- Closes a toy robot's gear train and carries its wheel and arm. One design serves both sides, turned half round.
- Datum: the wheel axle, and the joint face with the motor plate. Places are (fore-aft, up); depths run outward.
- Fixed 2 mm pins: (1.5, 50.3), (-7, 40.5), (0, 13). Turning 2 mm steel axles: (0, 29.5), (0, 0). Motor shaft: (9.3, 40), its tip 8 deep.
- Gears reach 10.9 mm radius, and 7.35 at the wheel; axle collars end 8.3 deep.
- Outside, the arm's lever starts 10.1 deep and the wheel 10.2. The arm shaft's hollow end, 9.8 mm bore, turns about (12, 47) or (-12, 47).
- Body screw: fore-aft, at (0, 68), 3.3 deep. Boot screws: from below, at 13 either way, 2.6 deep; the boot seats 0.8 below the axle.
- Load: 50 N up on the tyre, 12.6 out; the axle's inner bearing is centred 0.6 out.
- Greased; 400,000 a year.

Between the collars at 8.3 mm and the lever at 10.1 mm there is room for one thin floor. I put it from 8.5 to 9.8 mm, 1.3 mm thick, and let the axles run straight in it. A 0.3 mm lead-in chamfer leaves 1 mm of each axle's bore to bear, centred 9.3 mm out. At 50 N on the tyre the outer bearing takes 50 × 12 / 8.7 = 69 N, or 69 / (2 × 1) = 34 MPa. Acetal bears that briefly and runs on greased steel without bushes.

The case is a moulded tray with 1 degree of draft, closed on the motor plate by three screws. The screws' bosses stand partly outside the wall. Inside, they widen toward the floor to free the mould's core; carried on outside, that taper would widen outward by 0.09 mm a side and catch in the mould. So their outer sides narrow outward by 1 degree, from 4.8 mm across at the joint to 4.5 mm at their ends. It is open under the wheel gear, which dips below its foot. Two 3.7 mm bosses hold the ends of the upper pins.

Turning the case half round swaps front and back, so it has two 9.3 mm stubs, one at each possible arm centre, and a boot lug on either side. The upper lug takes the body screw. Side pins in the mould form the lugs' holes.

CAD program (CadQuery, mm):

```python
"""Gear case. x runs fore-aft, y up and z outward; the wheel axle is at x = 0, y = -47, and the joint face at z = 20.7."""

import math
import cadquery as cq

CENTRE_H = 57.5
RIB = 1.2
DRAFT, DEEP_DRAFT = 1, 0.6
LEAD = 0.3
PILOT = 1.8
CLEAR = 2.6
BOSS_D = 4.8
WHEEL_Y = -12
TYRE_R = 10.5
MODULE = 0.5
PINION_T, WHEEL_T, IDLER_T, AXLE_T = 10, 42, 24, 28
PLATE_Z, PLATE_T, CASE_Z, CASE_WALL = 19.3, 1.4, 30.5, 1.3
SPLIT_Z = PLATE_Z + PLATE_T
FIRST_Z = 21.1
SECOND_Z = 23.7
BIG_W = 1.8
SMALL_W = 3
PIN_D = 2
RUN_D = 2.15
NECK, SLIM_D = 9.4, 3.7  # half the case's width toward its foot; diameter of the upper pins' bosses


def step(start, length, angle):
    return start[0] + length * math.cos(math.radians(angle)), start[1] + length * math.sin(math.radians(angle))


def centres(teeth, mate):
    return MODULE * (teeth + mate) / 2


AXLE_AT = (0, TYRE_R - CENTRE_H)
IDLER_AT = step(AXLE_AT, centres(AXLE_T, IDLER_T), 90)
CRANK_AT = step(IDLER_AT, centres(IDLER_T, WHEEL_T), 90)
SECOND_AT = step(CRANK_AT, centres(WHEEL_T, PINION_T), 122.5)
FIRST_AT = step(SECOND_AT, centres(WHEEL_T, PINION_T), 49.5)
CASE_OUTLINE = [(-19.6, -13, 6), (-NECK, -30, 3), (-NECK, -47, 2), (-3.5, -52, 2), (3.5, -52, 2), (NECK, -47, 2), (NECK, -30, 3),
    (14.6, -23, 5), (14.6, 16.4, 12), (-6, 16.4, 6), (-19.6, 1, 6)]
CASE_SCREWS = [(-13.6, 7.6), (12.5, -23.7), (-12.5, -23.7)]
TOP_LUG = (24, 21)
LUG_T = 2
BOOT_SCREW_U, BOOT_SCREW_X, BOOT_LUG_Z = 13, 23.3, (-47.8, -42)
STUB_R = 4.65
STUB_H = 4.5


def tan(angle):
    return math.tan(math.radians(angle))


def outline(points):
    """A polygon; a third number rounds that corner."""
    wire = cq.Wire.makePolygon([cq.Vector(p[0], p[1], 0) for p in points], close=True)
    for x, y, *radius in points:
        if radius:
            corner = min(wire.Vertices(), key=lambda v: math.hypot(v.X - x, v.Y - y))
            wire = wire.fillet2D(radius[0], [corner])
    return wire


def oblong(x0, x1, y0, y1):
    return outline([(x0, y0), (x1, y0), (x1, y1), (x0, y1)])


def shrunk(wire, by):
    return wire.offset2D(-by, "intersection")[0]


def drafted(wire, depth, draft=DRAFT):
    """The outline, laid on the joint face and drawn outward; it narrows as it goes."""
    base = wire.translate(cq.Vector(0, 0, SPLIT_Z))
    end = shrunk(base, depth * tan(draft)).translate(cq.Vector(0, 0, depth))
    return cq.Workplane(obj=cq.Solid.makeLoft([base, end], True))


def peg(start, end, d, draft=DEEP_DRAFT):
    """A round boss or hole, d across at its end and wider toward its start."""
    start = cq.Vector(*start)
    run = cq.Vector(*end) - start
    return cq.Workplane(obj=cq.Solid.makeCone(d / 2 + run.Length * tan(draft), d / 2, run.Length, start, run))


def hole(start, end, d):
    start = cq.Vector(*start)
    run = cq.Vector(*end) - start
    return cq.Workplane(obj=cq.Solid.makeCylinder(d / 2, run.Length, start, run))


def pilot(mouth, end):
    """The hole for a tapping screw; it narrows from its mouth."""
    return peg(mouth, end, PILOT + 0.05 - 2 * math.dist(mouth, end) * tan(DEEP_DRAFT))


def lead_in(mouth, d, size=LEAD):
    """The chamfer at the mouth of a bore that runs outward along z."""
    x, y, z = mouth
    return peg(mouth, (x, y, z + size + 0.1), d - 0.2, 45)


def both(shape):
    return shape.mirror("YZ", union=True)


def gear_room(inset=CASE_WALL):
    """Inside the gear case; it is open underneath, where the wheel gear dips into the boot."""
    half = NECK - inset - 0.1
    depth = CASE_Z - inset - SPLIT_Z
    return [drafted(wire, depth) for wire in (shrunk(outline(CASE_OUTLINE), inset), oblong(-half, half, -56, -44))]


floor = CASE_Z - CASE_WALL
bosses = [(at, z + BIG_W + SMALL_W + 0.2) for at, z in ((FIRST_AT, FIRST_Z), (SECOND_AT, SECOND_Z))]
bores = [*((at, end, PIN_D + 0.08) for at, end in (*bosses, (IDLER_AT, floor))), (CRANK_AT, floor, RUN_D), (AXLE_AT, floor, RUN_D)]
stub = (
    cq.Workplane("XZ")
    .polyline([(STUB_R - RIB, CASE_Z), (STUB_R, CASE_Z), (STUB_R - 0.05, CASE_Z + STUB_H - LEAD),
        (STUB_R - 0.05 - LEAD, CASE_Z + STUB_H), (STUB_R - RIB + 0.05, CASE_Z + STUB_H)])
    .close()
    .revolve(220, (0, 0, 0), (0, 1, 0))
    .rotate((0, 0, 0), (0, 0, 1), 70)
)

case = drafted(outline(CASE_OUTLINE), CASE_Z - SPLIT_Z)
for at in CASE_SCREWS:  # the screw bosses' outer sides narrow outward, as the wall does
    case = case.union(peg((*at, SPLIT_Z), (*at, floor + 0.5), BOSS_D - 2 * (floor + 0.5 - SPLIT_Z) * tan(DRAFT), DRAFT))
case = case.union(drafted(oblong(-LUG_T / 2, LUG_T / 2, 14, TOP_LUG[1] + 3), TOP_LUG[0] + 3.2 - SPLIT_Z, DEEP_DRAFT))
case = case.union(both(drafted(oblong(NECK - 0.9, BOOT_SCREW_U + 2.6, BOOT_LUG_Z[0] - 0.03, BOOT_LUG_Z[1]),
    2 * (BOOT_SCREW_X - SPLIT_Z), DEEP_DRAFT)))
for room in gear_room():
    case = case.cut(room)

for at in CASE_SCREWS:  # their inner sides end within the wall
    case = case.union(peg((*at, floor + 0.5), (*at, SPLIT_Z), BOSS_D).intersect(gear_room(CASE_WALL / 2)[0]))
for at, end in bosses:
    case = case.union(peg((*at, floor + 0.5), (*at, end), SLIM_D))
# the shoulder shaft's inner end runs on one of them, on either side of the robot
case = case.union(both(stub.translate((-WHEEL_Y, 0, 0))))

for at in CASE_SCREWS:
    case = case.cut(pilot((*at, SPLIT_Z), (*at, floor - 0.6)))
for at, mouth, d in bores:
    case = case.cut(hole((*at, SPLIT_Z), (*at, CASE_Z), d)).cut(lead_in((*at, mouth), d))
case = case.cut(hole((-3, TOP_LUG[1], TOP_LUG[0]), (3, TOP_LUG[1], TOP_LUG[0]), CLEAR))
case = case.cut(both(pilot((BOOT_SCREW_U, BOOT_LUG_Z[0] - 0.1, BOOT_SCREW_X), (BOOT_SCREW_U, BOOT_LUG_Z[1] + 0.1, BOOT_SCREW_X))))

result = case
```
